Six leads and an air tube pass through the middle of a robot's roll joint, where a hollow shaft spins at 3,000 rpm. Design the liner that keeps them off it.

Take z from the reducer's mounting face, positive toward the forearm. The spinning bore is Ø14. With its pulley and screws it reaches back to z −30.5. At the output end the reducer narrows to Ø13.26, up to z 31.5. The forearm, with which the liner must turn, has a Ø21.94 bore from z 32 to 35 and is open to Ø18 beyond. The reducer must seat on its own bolt face, not on the liner.

The bundle has two leads of 3.8 mm, two of 3.4, one each of 3 and 1.8, and a 4 mm air tube. It twists ±170° and must not chafe at either end. 300 a year.

Between a 13.26 mm hole and a bundle that wants all the room it can get, the wall has to be thin. The tube is Ø13.2 outside and Ø12 inside. The leads' sections add up to 63 mm², 56% of the bore, so they can still move as they twist. Round it, 0.4 mm stays free to the spinning shaft.

A 0.6 mm wall over 78 mm of length calls for a stiff material, so it is turned from 6061 rod.

A Ø22 flange, 3 mm thick, is pressed into the forearm's bore with 0.06 mm of grip. That holds the tube and makes it turn with the forearm. The flange starts at z 32, 0.5 mm past the reducer, which therefore seats on its bolt face alone.

The tail runs on to z −43, 12.5 mm past the pulley's screws. Both mouths are rounded for the leads and polished. A 45° bevel would leave two corners in the metal at each mouth, and the leads would chafe on them as the bundle twists. The flange end has a radius of 1.5 mm. The tail has 0.3 mm on both edges, which makes its end a full half round: the 0.6 mm wall has room for no more.

The model, in FreeCAD:

```python
"""J4 cable tube."""

import math
import FreeCAD as App
import Part
from FreeCAD import Vector

HAT = {14: dict(length=28.5, pilot=(36, 3))}  # hat-type strain wave unit
HOLLOW = {14: dict(tube=(13.2, 12, 22), mouth=0.3)}  # tube: outside, bore, flange
TUBE_FLANGE = 3
TUBE_TAIL = 43
TUBE_GAP = 0.5  # between that flange and the reducer's pilot, so that the reducer seats on its bolt face alone


def turned(profile):
    """A solid about Z from its section, a face in (radius, z)."""
    return profile.revolve(Vector(0, 0, 0), Vector(0, 0, 1), 360)


def tube_profile(size):
    """The wall's section. Both mouths are rounded, and polished, so that the twisting leads meet no corner."""
    outside, bore, flange = (v / 2 for v in HOLLOW[size]["tube"])
    end, mouth = HAT[size]["length"] + HAT[size]["pilot"][1] + TUBE_GAP, HOLLOW[size]["mouth"]
    lip, face = 1.5, end + TUBE_FLANGE  # radius of the flange's mouth; where the flange ends
    bend = lip * (1 - math.sqrt(0.5))

    tail_inner = Vector(bore, 0, mouth - TUBE_TAIL)
    tail_outer = Vector(outside, 0, mouth - TUBE_TAIL)
    lip_top = Vector(bore + lip, 0, face)
    lip_bottom = Vector(bore, 0, face - lip)

    # the tail's end is one half circle across the wall
    tail = Part.Arc(tail_inner, Vector(bore + mouth, 0, -TUBE_TAIL), tail_outer).toShape()
    outline = Part.makePolygon([
        tail_outer,
        Vector(outside, 0, end),
        Vector(flange, 0, end),
        Vector(flange, 0, face),
        lip_top,
    ])
    rounding = Part.Arc(lip_top, Vector(bore + bend, 0, face - bend), lip_bottom).toShape()
    inside = Part.LineSegment(lip_bottom, tail_inner).toShape()
    return Part.Face(Part.Wire([tail] + outline.Edges + [rounding, inside]))


size = 14

result = turned(tube_profile(size))
Part.show(result)
```
